- Lies under the screw heads where a robot's elbow reducer is bolted to its arm.
- Arm: cast aluminium, 14 mm thick here, with a round recess 104 mm across. It should bear no more than 150 MPa.
- Screws: eight M10 on a 76 mm circle, heads 16 mm across, tightened to 38 kN each.
- The joint passes up to 900 N m by friction alone, so the preload must last.
- Inside the closed arm; dry, some grease possible.
- Quantity: 300 a year.

A 16 mm head over an 11 mm hole bears on π/4 × (16² − 11²) = 106 mm². At 38 kN that is 358 MPa, far above what the casting may bear. The aluminium would yield and the preload would fade.

A steel ring 4 mm thick spreads each head's load at about 45° to a 24 mm circle. The area grows to 357 mm² and the pressure falls to 106 MPa. With the preload kept, friction at 0.15 passes 8 × 38 × 0.15 × 38 = 1,730 N m, nearly twice the demand.

One ring is easier to place than eight washers, and it can't turn with a screw. It is 26 mm wide, from 50 to 102 mm across, and so has 1 mm of room all round in the recess. Being flat, it is laser-cut from S355, tumbled and blackened.

CAD program (CadQuery, mm):

```python
"""J3 load ring."""

import cadquery as cq

CLEARANCE = {3: 3.4, 4: 4.5, 5: 5.5, 6: 6.6, 8: 9, 10: 11}

LOAD_RING_T, LOAD_RING_W = 4, 26  # steel rings spread the output screws' preload on the aluminium arm

r = 76 / 2
ring = (
    cq.Workplane("XY")
    .circle(r + LOAD_RING_W / 2)
    .circle(r - LOAD_RING_W / 2)
    .extrude(LOAD_RING_T)
    .cut(
        cq.Workplane("XY")
        .polarArray(r, 0, 360, 8)
        .circle(CLEARANCE[10] / 2)
        .extrude(LOAD_RING_T)
    )
)

result = ring
```
